This is what a finger touches to switch a toy robot on and off. It sits on the lever of a bought slide switch behind the robot's back wall. Heights are from the switch's top face.

Requirements:
- Lever: 4 mm along its travel, 3 mm across, 4 mm high. It travels 4 mm and needs about 2 N.
- Wall: inner face at 1.3 mm, outer face at 2.4 mm.
- Slot in the wall: 11.3 mm along the travel, 5.7 mm across.
- A finger must find and move it from outside, at both ends of the travel.
- A child must not be able to pull it out.
- The switch is put in from inside, after this part, and nothing else may be needed to hold it.
- Yearly need: 60,000.

A knob that drops in from inside and is trapped by the switch needs no glue and no clip. So it gets a flange: 6.9 mm wide behind a 5.7 mm slot, 0.6 mm of hold on each side. The flange is 0.9 mm thick in a 1.3 mm space, so it slides freely.

The body is 5.3 x 6.5 mm. Along the travel, 6.5 + 4 leaves 0.8 mm of the 11.3 mm slot, so the switch's own stops end the movement and not the wall. It is 5.4 mm high and stands about 3 mm out of the wall, enough for a fingertip.

A socket 3.9 mm deep, and 3.15 x 4.15 mm at its closed end, takes the lever's tip with 0.15 mm of play, and leaves a 1.5 mm roof. ABS, injection moulded, with 1 degree of draft on the sides, comes out of a plain two-part mould. ABS shrinks onto the socket's core, and parallel walls 3.9 mm deep would hold tight to it. So the socket has 0.5 degrees of draft, which opens its mouth by 0.03 mm on each side, to 3.22 x 4.22 mm, and takes nothing from the play at its closed end.

The part in FreeCAD (millimetres):

```python
"""Switch knob. It goes in from inside, and its flange is caught between the wall and the switch.
The flange's underside is on z = 0, 0.2 mm above the switch's top face; the lever travels along y."""

import math
import FreeCAD as App
import Part
from FreeCAD import Vector

GLUE_GAP = 0.15  # the lever's whole play at the closed end of its socket, each way; no glue is used here
SOCKET_DRAFT = 0.5  # lets the socket off its core


def lean(angle):
    return math.tan(math.radians(angle))


def prism(wide, high, h0, h1, draft=0.0):
    """An extrusion from h0, where the outline holds, to h1; with draft it narrows on its way."""
    length = abs(h1 - h0)
    by = length * lean(draft)
    x0, y0 = wide / 2, high / 2
    x1, y1 = x0 - by, y0 - by
    # a wedge rises along y, so it is turned onto z
    solid = Part.makeWedge(-x0, 0, -y0, -y1, -x1, x0, length, y0, y1, x1)
    solid.rotate(Vector(0, 0, 0), Vector(1, 0, 0), math.copysign(90, h1 - h0))
    solid.translate(Vector(0, 0, h0))
    return solid


LEVER = (4, 3, 4)
KNOB = (5.3, 6.5)
KNOB_FLANGE = (6.9, 0.9)

knob = prism(*KNOB, 0, LEVER[2] + 1.4, 1)
flange = Part.makeBox(KNOB_FLANGE[0], KNOB[1], KNOB_FLANGE[1], Vector(-KNOB_FLANGE[0] / 2, -KNOB[1] / 2, 0))
knob = knob.fuse(flange).removeSplitter()
# drawn from its closed end, the socket widens toward its mouth
knob = knob.cut(prism(LEVER[1] + GLUE_GAP, LEVER[0] + GLUE_GAP, LEVER[2] - 0.1, -1, -SOCKET_DRAFT))

result = knob
Part.show(result)
```
